The seat cushion of a walking robot for children of three years and up. The child sits astride while motors swing the legs.

- It is bonded to a flat aluminium seat plate, which will follow the cushion's outline.
- The plate stands on a carrier; take the carrier's centre as datum. The linkage lies ahead of it, so most of the seat must lie behind.
- Load: 500 N, for sessions of up to three hours.
- Thighs swing from 20 degrees back to 60 forward and must not rub.
- At the narrowest setting, 190 mm lie between the leg supports.
- It is wiped with disinfectant after each child.
- 60 a year.

Legs that swing past the seat want it narrow in front, and sitting bones want it wide behind. The outline is a band round three circles: a nose of 26 mm radius, and two cheeks of 48 mm radius set 60 mm apart. That makes 184 x 156 mm, which leaves 17 mm on each side at the narrowest setting. It reaches 142 mm behind the carrier and 42 ahead.

The child sits on the top, whose flat covers about 12,400 mm² inside the taper and the rounded edge, so 500 N give some 40 kPa there. The foot covers about 19,900 mm², which brings it down to some 25 kPa at the bond. I make it 40 mm thick in firm polyurethane foam, moulded with its own skin. The skin wipes clean and saves a sewn cover whose seams would rub. The sides taper by 3 degrees, which lets the pad leave its mould, and the top edge has a 14 mm radius where the thighs pass.

CAD program (CadQuery, mm):

```python
"""Saddle pad."""

import cadquery as cq
from math import asin, atan2, cos, degrees, hypot, radians, sin

SEAT_PAD_H = 40
SEAT_NOSE, SEAT_CHEEK, SEAT_EDGE_R = (16, 0, 26), (-94, 30, 48), 14  # x, y and radius: narrow between the thighs, wide under the sitting bones


def belted(*circles):
    """The outline of a band round circles (x, y, radius); they are listed counter-clockwise."""
    pairs = list(zip(circles, circles[1:] + circles[:1]))
    ways = [degrees(atan2(b[1] - a[1], b[0] - a[0]) - asin((b[2] - a[2]) / hypot(b[0] - a[0], b[1] - a[1]))) - 90 for a, b in pairs]

    def on(c, way):
        return (c[0] + c[2] * cos(radians(way)), c[1] + c[2] * sin(radians(way)))

    outline = cq.Workplane("XY").moveTo(*on(circles[0], ways[0]))
    for (a, b), way, after in zip(pairs, ways, ways[1:] + ways[:1]):
        outline = outline.lineTo(*on(b, way)).threePointArc(on(b, way + (after - way) % 360 / 2), on(b, after))
    return outline.close()


def seat_outline():
    x, y, r = SEAT_CHEEK
    return belted(SEAT_NOSE, (x, y, r), (x, -y, r))


def make_saddle_pad():
    return seat_outline().extrude(SEAT_PAD_H, taper=3).faces(">Z").edges().fillet(SEAT_EDGE_R)


result = make_saddle_pad()
```
